In a manual wafer prober this slide moves left and right and carries the lift that raises the wafer to the contacts. Datum: its carriage's centre, z from that carriage's rail seat, x right, y back.

- Carriage: top z 13, 27 mm wide in y, M3 threads at ±10. Travel ±26.3 mm; stop pins at x ±51.5 reach z 11.
- Lead nut: 12.04 x 12 mm, flange at x 25; M8 screw at y 25, z 14.
- Lift rail: upright at x 13, z 12 to 62, on a rear-facing seat at y −47; M3 screws at z 17, 37, 57. Its carriage, 39.9 mm long, drops 3.5 mm from z 37. The lifted plate reaches y −27.
- Steel crank: 11.96 mm, along y at x −10, z 32. Its lever, at y −80, may take 50 N.
- M3 crank stop: x 0, z 32.
- M8 ball plunger presses down on the crank at y −56.
- Loading drawer: rides on the lift, over the base, underside at z 27.5. Its carriage is left of the base: right end at x −25.05, y −26.5 to −19, z 22.5 to 41.5. Both drop with the lift.
- 40 a year.

Lift rail and carriage must stay square to each other, so base and upright are one piece of 6061-T6, with no joint that could shift. It is milled and then hard anodised, because the steel crank turns directly in it.

The upright is 18 mm thick, which gives the 12 mm crank bore a length of one and a half diameters. With 50 N on the lever, the bore's front end carries 50 x (80 − 47)/18 = 92 N. The bore lies 0.02 mm above the crank's axis, half the 0.04 mm play, because plunger and weight keep the crank on its floor. The plunger's 8 mm hole comes down from the top with 5 mm of metal before and behind it.

Behind the upright the base is cut down to z 12. That leaves 1.5 mm under the lowered lift carriage, 3 mm behind the plate, and 7 mm of metal. A channel below clears rail and stop pins, and one of its walls locates the carriage.

The lowered drawer stays 1 mm above the base, but its carriage would pass a plain left face at x −25 with only 0.05 mm to spare. Its M3 screws can shift 0.2 mm in the plate's 3.4 mm holes, so it could rub there as the lift moves. That face is therefore milled back 1 mm, to x −24, above z 17 and from y −24 to the rear. This leaves 1.05 mm beside the carriage, and 2 mm under it when it is lowered.

CAD program (FreeCAD, mm):

```python
"""X slide. Carries an upright for the lift's rail, crank and detent."""

import FreeCAD as App
import Part
from FreeCAD import Vector

SHEET = 2
FOOT_H = 3
DECK_H = 30
PAD = 3
BASE_Z = SHEET + FOOT_H
CAR_W = 27
CAR_H = 13
CAR_HOLES = [(x, y) for x in (-10, 10) for y in (-10, 10)]
SLIDE_LOW, SLIDE_FACE, SLIDE_TOP = 5, 25, 23
LEAD_Y = 25
LEAD_Z = 14
NUT_L = 12
STAGE_Z = BASE_Z + DECK_H + PAD
CROSS_Z = STAGE_Z + SLIDE_TOP
MINI_H = 10
UPRIGHT_Y, UPRIGHT_TOP, LIFT_X, LIFT_RAIL, LIFT_HOLES = (-65, -47), 123, 13, 50, range(-20, 21, 20)
LIFT_Z = 93
LIFT_T = 10
LIFT_MIDDLE, LIFT_Y = UPRIGHT_TOP - LIFT_RAIL / 2, UPRIGHT_Y[1] + MINI_H + LIFT_T
CRANK_X = -10
CRANK_D = 12
CRANK_PLAY = 0.04
CRANK_STOP = 10
DETENT_Y = 56


def from_top(x, y):
    """A place in the plane z = 0, with z pointing up."""
    return App.Placement(Vector(x, y, 0), App.Rotation())


def from_front(x, z):
    """A place in the plane y = 0, with z pointing to the front."""
    return App.Placement(Vector(x, 0, z), App.Rotation(Vector(1, 0, 0), 90))


def holes(d, z0, z1, *places):
    """Cylinders for holes from z0 to z1 at the given places."""
    cylinder = Part.makeCylinder(d / 2, z1 - z0, Vector(0, 0, z0))
    return [cylinder.transformed(place.toMatrix()) for place in places]


def block(x, y, z):
    """A box between limits."""
    return Part.makeBox(x[1] - x[0], y[1] - y[0], z[1] - z[0], Vector(x[0], y[0], z[0]))


def slide_cuts(slide, top):
    """Cuts a channel over the carriage, its screws' holes, and the lead nut's seat."""
    slide = slide.cut(block((-100, 100), (-CAR_W / 2, CAR_W / 2 + 1), (0, CAR_H)))  # one wall is the carriage's datum
    screws = [from_top(x, y) for x, y in CAR_HOLES]
    slide = slide.cut(holes(3.4, 0, top, *screws))
    slide = slide.cut(holes(6, CAR_H + 5, top, *screws))
    along = App.Placement(Vector(0, LEAD_Y, LEAD_Z), App.Rotation(Vector(0, 1, 0), 90))
    slide = slide.cut(holes(9, -100, SLIDE_FACE, along))
    return slide.cut(holes(12, SLIDE_FACE - NUT_L - 2, SLIDE_FACE, along))


top, crank, (front, rear) = UPRIGHT_TOP - CROSS_Z, LIFT_Z - CROSS_Z, UPRIGHT_Y
slide = block((-SLIDE_FACE, SLIDE_FACE), (front, 37), (SLIDE_LOW, top))
upright_edges = [e for e in slide.Edges if e.BoundBox.ZLength > top - SLIDE_LOW - 0.01]
slide = slide.makeFillet(3, upright_edges)
slide = slide.cut(block((-SLIDE_FACE, SLIDE_FACE), (rear, 37), (SLIDE_TOP, top)))
slide = slide.cut(block((-SLIDE_FACE, SLIDE_FACE), (rear, LIFT_Y + 3), (top - LIFT_RAIL, top)))
slide = slide.cut(block((-SLIDE_FACE, 1 - SLIDE_FACE), (LIFT_Y + 3, 37), (17, SLIDE_TOP)))  # clears the drawer's carriage
slide = slide_cuts(slide, SLIDE_TOP)
slide = slide.cut(holes(CRANK_D, -rear, -front, from_front(CRANK_X, crank + CRANK_PLAY / 2)))  # weight and detent keep the crank on the bore's floor
slide = slide.cut(holes(3, -rear, -front, from_front(CRANK_X + CRANK_STOP, crank), *[from_front(LIFT_X, LIFT_MIDDLE - CROSS_Z + z) for z in LIFT_HOLES]))
slide = slide.cut(holes(8, crank, top, from_top(CRANK_X, -DETENT_Y)))

result = slide.removeSplitter()
Part.show(result)
```
